Design the main body cover of an observation quadcopter, 150 a year. Datum: centre plane x=0, arm line y=0, floor z=0, nose toward -y; all in mm.

The nose, 131 wide at its foot, meets it at y=-98, leaning back 12° above z=176.5. Its 1.2 lip reaches 6 inside, 2.2 under the skin's outer face with foam tape between, and must follow the roof. A core plate (top z=143.5) takes M3 screws from below at (±57, -36) and (±57, 85). A cage with its mouth at y=112 holds a 76 x 72 battery, underside z=144.9, which slides in at y=150 behind a tethered hatch with M3 screws at x,z = (±46, 154) and (0, 226). Arm tubes of 25 rise at 14° from z=109 and need flat seal faces 81 along. The taped belly pan (rim top z=106, front wall at y=-98 leaning in to half width 63.7 at z=173), half width 68-69.5, narrows to 63.8 at y=39.8 and ends at 111.8. A 12 mm switch faces aft at z=122. Expect water jets, full sun and 50 °C air.

Sun on a dark roof in 50 °C air could bring it to an estimated 88 °C. ASA softens near 95 °C and prints without a mould, which suits 150 a year.

The skin is 1.2 mm thick, with 1.7 mm under the arms' wedges, 2.9 mm over them and 2.4 mm at their sides and flat faces, and 2 mm at the tail round the battery's opening of 78 x 75. Two runners carry the battery on from the sill. Under the tail the body steps in to follow the belly pan, and an eye there holds the hatch's tether.

Each arm leaves through a wedge with a flat face square to the tube, so a plain foam ring can seal it. The hole is 25.8.

Screws would strip printed threads, so ledges on the core plate and bosses at the hatch have 3.9 mm holes for heat-set inserts. Above z = 250 a second wall, 2 mm thick, forms a groove under the roof. It holds the nose's lip up, so the two roofs move together and the seam stays closed.

CAD program (CadQuery, mm):

```python
"""Main shell."""

import math
import cadquery as cq

BOOM_X, BOOM_Z = 285, 180  # axis of each boom
DIHEDRAL = 14  # the arms rise outward
ROOT_Z = BOOM_Z - BOOM_X * math.tan(math.radians(DIHEDRAL))  # where the arm axes meet
TUBE_D = 25
INSERT_HOLE = 3.9
INSERT_DEEP = 6.6
INSERT_BOSS = 9
WALL = 1.2
HULL_BASE, SHOULDER = 90, 2.3
HULL = [  # y, half width at the base, lean of the flank, crown height, fullness; the dome stands above the rotors
    (-250, 34, 0.05, 140, 2.6),
    (-245, 45, 0.06, 178, 2.8),
    (-240, 51, 0.05, 211, 3.0),
    (-233, 56, 0.05, 238, 3.6),
    (-220, 61, 0.05, 254, 4.4),
    (-200, 65, 0.055, 273, 5.0),
    (-170, 68, 0.06, 290, 5.5),
    (-135, 70, 0.06, 296, 6.0),
    (-98, 71, 0.06, 292, 6.6),
    (-60, 71, 0.06, 279, 7.2),
    (-20, 71, 0.07, 259, 7.4),
    (15, 72, 0.08, 249, 7.6),
    (60, 74, 0.10, 245, 7.6),
    (105, 79, 0.15, 240, 7.2),
    (132, 84, 0.21, 233, 6.6),
    (158, 90, 0.29, 220, 6.0),
]
SKIRT_Z, NOSE_Z, TAIL_Y = 101, 176.5, 150
SKIRT_BEVEL = (4, 6)  # the skirt's two front corners are cut, so that its brim stays on the printer's bed
TAIL_R = 1
SEAM_Y = -98
SEAM_LEAN = 12
SEAM_LAP = 6
SPINE_HALF, SPINE_LEAN, SPINE_R, SPINE_BLEND = 35, 16, 3, 2.5
SPINE_Y, SPINE_Z, SPINE_FALL = -60, 240, 5  # its hidden start, its height at the tail, its slope
STEP_Y, STEP_Z, KEEL_HALF, KEEL_END = 42, 141, 66, 114  # the tail overhangs a narrower belly
PAD_FACE, PAD_HALF, PAD_UP, PAD_DOWN, PAD_R = 81, 30, 40, 20, 4  # arm pads, measured along and across the arm
PAD_RIM_X, PAD_RIM = 71, 3
NOSE_FLANGE = 2  # thickness of the nose's sole and of the tail wall
SHELL_SCREWS = [(57, -36), (57, 85)]
HATCH_SCREWS = [(46, 154), (0, 226)]  # x, z
SEAL_ROOM = 1
LANYARD_EYE = (141, 138)
EYE_D = 2
RUNNER_X, RUNNER_W, PACK_PLAY = 28, 3, 0.6  # runners carry the pack from the sill to the cage
KEEPER_Z, KEEPER_T, KEEPER_ROOT, KEEPER_PLAY = 250, 2, 3, 0.1  # above this height the nose's lip runs in a groove, whose lower wall holds the tape pressed
SWITCH_D, SWITCH_Z = 12, 122  # motor-enable button
PLATE_T = 2
LOWER_Z = 99.5
STANDOFF_L = 40
FLOOR_Z = LOWER_Z + PLATE_T
UPPER_Z = FLOOR_Z + STANDOFF_L
ROOF_Z = UPPER_Z + PLATE_T
PACK = (76, 195, 72)
PACK_R = 6
CAGE_WALL = 1.4
PACK_Z = ROOF_Z + CAGE_WALL
PACK_SIDE = 1
PACK_SWELL = 2.4
FAR = 400


def sin(angle):
    return math.sin(math.radians(angle))


def cos(angle):
    return math.cos(math.radians(angle))


def tan(angle):
    return math.tan(math.radians(angle))


def paired(spots):
    """Each place and its twin on the other side."""
    return [(side * x, y) for x, y in spots for side in (1, -1)]


def across_x(x=0):
    """Sketch plane with y and z as its axes."""
    return cq.Plane.named("YZ", (x, 0, 0))


def across_y(y=0):
    """Sketch plane with x and z as its axes; it looks toward -y."""
    return cq.Plane.named("XZ", (0, y, 0))


def across_arm(side, s):
    """Sketch plane square to an arm, s from the root, with its y axis up; it looks outward."""
    way = cq.Vector(side * cos(DIHEDRAL), 0, sin(DIHEDRAL))
    return cq.Plane(cq.Vector(0, 0, ROOT_Z) + way * s, xDir=(0, side, 0), normal=way)


def outline(points, radius=0):
    """A polygon with rounded corners; a point may carry its own radius."""
    shape = cq.Sketch().polygon([p[:2] for p in [*points, points[0]]])
    for p in points:
        if r := p[2] if len(p) > 2 else radius:
            shape = shape.vertices(cq.selectors.NearestToPointSelector((*p[:2], 0))).fillet(r).reset()
    return shape


def symmetric(half):
    """Closes the +x half of an outline with its mirror image."""
    return [*half, *[(-p[0], *p[1:]) for p in reversed(half) if p[0]]]


def prism(plane, shape, length, both=False):
    start = cq.Workplane(plane).workplane(offset=-length if both else 0)
    return start.placeSketch(shape).extrude(length * (1 + both))


def rounded(x0, x1, y0, y1, radius=0):
    return outline([(x0, y0), (x1, y0), (x1, y1), (x0, y1)], radius)


def block(x0, x1, y0, y1, z0, z1):
    return cq.Workplane().box(x1 - x0, y1 - y0, z1 - z0, centered=False).translate((x0, y0, z0))


def drilled(plane, spots, d, depth):
    """Holes along a plane's normal, or against it if the depth is negative."""
    return cq.Workplane(plane).pushPoints(spots).circle(d / 2).extrude(depth)


def running(steps):
    """The distance covered before the first step and after each one."""
    run = [0]
    for step in steps:
        run.append(run[-1] + step)
    return run


def passed(run, s):
    """How many marks of a run lie no farther than s."""
    return sum(mark <= s for mark in run)


def eased(rows, count):
    """Rows at even steps on curves that pass through the given ones without overshoot."""
    steps = [math.hypot(b[0] - a[0], b[3] - a[3]) for a, b in zip(rows, rows[1:])]
    rates = [[(v - u) / h for u, v in zip(a, b)] for a, b, h in zip(rows, rows[1:], steps)]
    slopes = [rates[0], *([2 * p * q / (p + q) if p * q > 0 else 0 for p, q in zip(a, b)] for a, b in zip(rates, rates[1:])), rates[-1]]
    run, out = running(steps), []
    for i in range(count):
        s = run[-1] * i / (count - 1)
        k = min(passed(run, s), len(steps)) - 1
        t, h = (s - run[k]) / steps[k], steps[k]
        out.append([(1 + 2 * t) * (1 - t) ** 2 * a + t * (1 - t) ** 2 * h * p + t * t * (3 - 2 * t) * b + t * t * (t - 1) * h * q
                    for a, b, p, q in zip(rows[k], rows[k + 1], slopes[k], slopes[k + 1])])
    return out


def arch(y, half, lean, crown, full, count=10):
    """Points over one section of the hull, from the +x flank to the -x flank."""
    fine = []
    for k in range(301):
        angle = 90 * (k / 300) ** 2
        rise = (crown - HULL_BASE) * sin(angle) ** (2 / full)
        fine.append(cq.Vector((half - lean * rise) * max(cos(angle), 0) ** (2 / SHOULDER), y, HULL_BASE + rise))
    run = running(math.hypot(b.x - a.x, (b.z - a.z) * 0.6) for a, b in zip(fine, fine[1:]))
    flank = []
    for k in range(count):
        s = run[-1] * k / count
        i = passed(run, s) - 1
        flank.append(fine[i] + (fine[i + 1] - fine[i]) * ((s - run[i]) / (run[i + 1] - run[i])))
    return [*flank, cq.Vector(0, y, crown), *[cq.Vector(-p.x, y, p.z) for p in reversed(flank)]]


def hull(inset=0):
    """The smooth body of nose and fuselage, or the same so much under the skin."""
    grid = [arch(*row) for row in eased(HULL, 24)]
    sections = []
    for i, row in enumerate(grid):
        points = []
        for j, p in enumerate(row):
            along = grid[min(i + 1, len(grid) - 1)][j] - grid[max(i - 1, 0)][j]
            over = row[min(j + 1, len(row) - 1)] - row[max(j - 1, 0)]
            q = p - along.cross(over).normalized() * inset
            points.append(cq.Vector(q.x, p.y + inset if i == 0 else p.y if i == len(grid) - 1 else q.y, q.z if 0 < j < len(row) - 1 else p.z))
        curve = cq.Edge.makeSpline(points, parameters=list(range(len(points))))
        sections.append(cq.Wire.assembleEdges([curve, cq.Edge.makeLine(points[-1], points[0])]))
    return cq.Workplane(obj=cq.Solid.makeLoft(sections))


def spine(inset=0):
    """The raised back over the battery."""
    way = cq.Vector(0, -cos(SPINE_FALL), sin(SPINE_FALL))
    slope = cq.Plane(cq.Vector(0, TAIL_Y, SPINE_Z) - way * 7, xDir=(1, 0, 0), normal=way)
    half, deep = SPINE_HALF - inset * tan(45 - SPINE_LEAN / 2), 44
    section = outline(symmetric([(half + deep * tan(SPINE_LEAN), -deep - inset, 0), (half, -inset, SPINE_R - inset)]))
    return prism(slope, section, TAIL_Y - SPINE_Y + 7)


def step_cut(inset=0):
    """What is taken from under the tail, round the narrow belly."""
    keel = outline(symmetric([(KEEL_HALF - inset, 0, 0), (KEEL_HALF - inset, KEEL_END - inset, 6 - inset)]))
    return block(-100, 100, STEP_Y - inset, FAR, 0, STEP_Z + inset).cut(prism(cq.Plane.XY(), keel, FAR))


def pad(side, inset=0):
    """The wedge through which an arm leaves the flank."""
    top = across_arm(side, PAD_FACE - inset)
    face = rounded(inset - PAD_HALF, PAD_HALF - inset, inset - PAD_DOWN, PAD_UP - inset, PAD_R - inset).faces().val()
    wedge = cq.Workplane(obj=cq.Solid.extrudeLinear(face.moved(cq.Location(top)), cq.Vector(-side * 30, 0, 0)))
    if inset:
        return wedge
    return wedge.faces(cq.selectors.NearestToPointSelector((top.origin + top.zDir * 50).toTuple())).edges().fillet(1.5)


def pad_rim(side):
    """The low step round a pad."""
    low, high = (across_arm(side, PAD_FACE).toWorldCoords((0, v, 0)).z for v in (-PAD_DOWN, PAD_UP))
    face = rounded(-PAD_HALF - PAD_RIM, PAD_HALF + PAD_RIM, -PAD_RIM, high - low + PAD_RIM, PAD_R + PAD_RIM)
    return prism(cq.Plane((side * PAD_RIM_X, 0, low), xDir=(0, side, 0), normal=(side * cos(4), 0, sin(4))), face, -12)


def ahead_of_seam(shift=0):
    """All that lies ahead of the seam between nose and main shell."""
    y = SEAM_Y + shift
    side = outline([(-FAR, 0), (y, 0), (y, NOSE_Z), (y + (FAR - NOSE_Z) * tan(SEAM_LEAN), FAR), (-FAR, FAR)])
    return prism(across_x(), side, 120, both=True)


def main_body(inset=0):
    """The main shell's outside, or its room, which is open in front and below."""
    body = (
        hull(inset)
        .union(spine(inset))
        .cut(step_cut(inset))
        .intersect(block(-120, 120, -FAR, TAIL_Y - NOSE_FLANGE * bool(inset), SKIRT_Z - inset, FAR))
        .cut(ahead_of_seam(-inset))
    )
    for side in (1, -1):
        if not inset:
            body = body.union(pad_rim(side))
        body = body.union(pad(side, 2 * inset))
    if not inset:
        def beside_spine(edge):
            p = edge.positionAt(0.5)
            return SPINE_Y < p.y < TAIL_Y - 1 and p.z > NOSE_Z

        body = body.edges("%BSPLINE").filter(beside_spine).fillet(SPINE_BLEND)
        body = body.faces(">Y").edges("not <Z").fillet(TAIL_R)
    return body


def pack_opening():
    """The battery's way through the tail, in x and z."""
    half = PACK[0] / 2 + PACK_SIDE
    return rounded(-half, half, PACK_Z - PACK_PLAY, PACK_Z + PACK[2] + PACK_SWELL, PACK_R + PACK_SIDE)


def hatch_spots():
    return [*paired(HATCH_SCREWS[:1]), HATCH_SCREWS[1]]


def keeper():
    """The groove's end and lower wall, under the main shell's roof."""
    depth, end = 2 * WALL + SEAL_ROOM + KEEPER_PLAY, SEAM_LAP + SEAL_ROOM
    root = hull(WALL / 2).intersect(ahead_of_seam(end + KEEPER_ROOT).cut(ahead_of_seam(end)))
    wall = hull(depth).intersect(ahead_of_seam(end + 1).cut(ahead_of_seam()))
    return (
        root.union(wall)
        .cut(hull(depth + KEEPER_T))
        .intersect(block(-100, 100, -FAR, 0, KEEPER_Z, FAR))
    )


back, up = SKIRT_BEVEL
corner = outline([(SEAM_Y - back, SKIRT_Z), (SEAM_Y, SKIRT_Z - up), (SEAM_Y + back, SKIRT_Z), (SEAM_Y, SKIRT_Z + up)])
shell = (
    main_body()
    .cut(main_body(WALL))
    .union(keeper())
    .cut(prism(across_x(), corner, 100, both=True))
)

roof = cq.Plane.named("XY", (0, 0, ROOF_Z))
for x, y in SHELL_SCREWS:  # ledges that sit on the upper plate
    ledge = rounded(x - INSERT_BOSS / 2, x + 2 * INSERT_BOSS, y - INSERT_BOSS / 2, y + INSERT_BOSS / 2, 3)
    shell = shell.union(prism(roof, ledge, 8).mirror("YZ", union=True).intersect(hull(WALL / 2)))

# bosses for the hatch screws
shell = shell.union(drilled(across_y(TAIL_Y - 1), hatch_spots(), INSERT_BOSS, 7))

for x in (RUNNER_X, -RUNNER_X):
    shell = shell.union(block(x - RUNNER_W / 2, x + RUNNER_W / 2, KEEL_END - WALL / 2, TAIL_Y - 1, STEP_Z + WALL / 2, PACK_Z - PACK_PLAY))

# eye for the hatch's lanyard
y, z = LANYARD_EYE
rise = STEP_Z + 1 - z
eye = rounded(y - 2 * EYE_D, y + 2 * EYE_D, z - rise, z + rise, 1).push([LANYARD_EYE]).circle(EYE_D / 2, mode="s").reset()
shell = shell.union(prism(across_x(), eye, 2, both=True))

shell = (
    shell.cut(prism(across_y(TAIL_Y + 1), pack_opening(), 4))
    .cut(drilled(across_y(TAIL_Y), hatch_spots(), INSERT_HOLE, INSERT_DEEP))
    .cut(drilled(roof, paired(SHELL_SCREWS), INSERT_HOLE, 9))
    .cut(drilled(across_y(KEEL_END - 4), [(0, SWITCH_Z)], SWITCH_D, -6))
)
for side in (1, -1):
    shell = shell.cut(drilled(across_arm(side, PAD_FACE + 1), [(0, 0)], TUBE_D + 0.8, -14))

# x along the fuselage, as it lies on the printer's bed
result = shell.rotate((0, 0, 0), (0, 0, 1), -90)
```
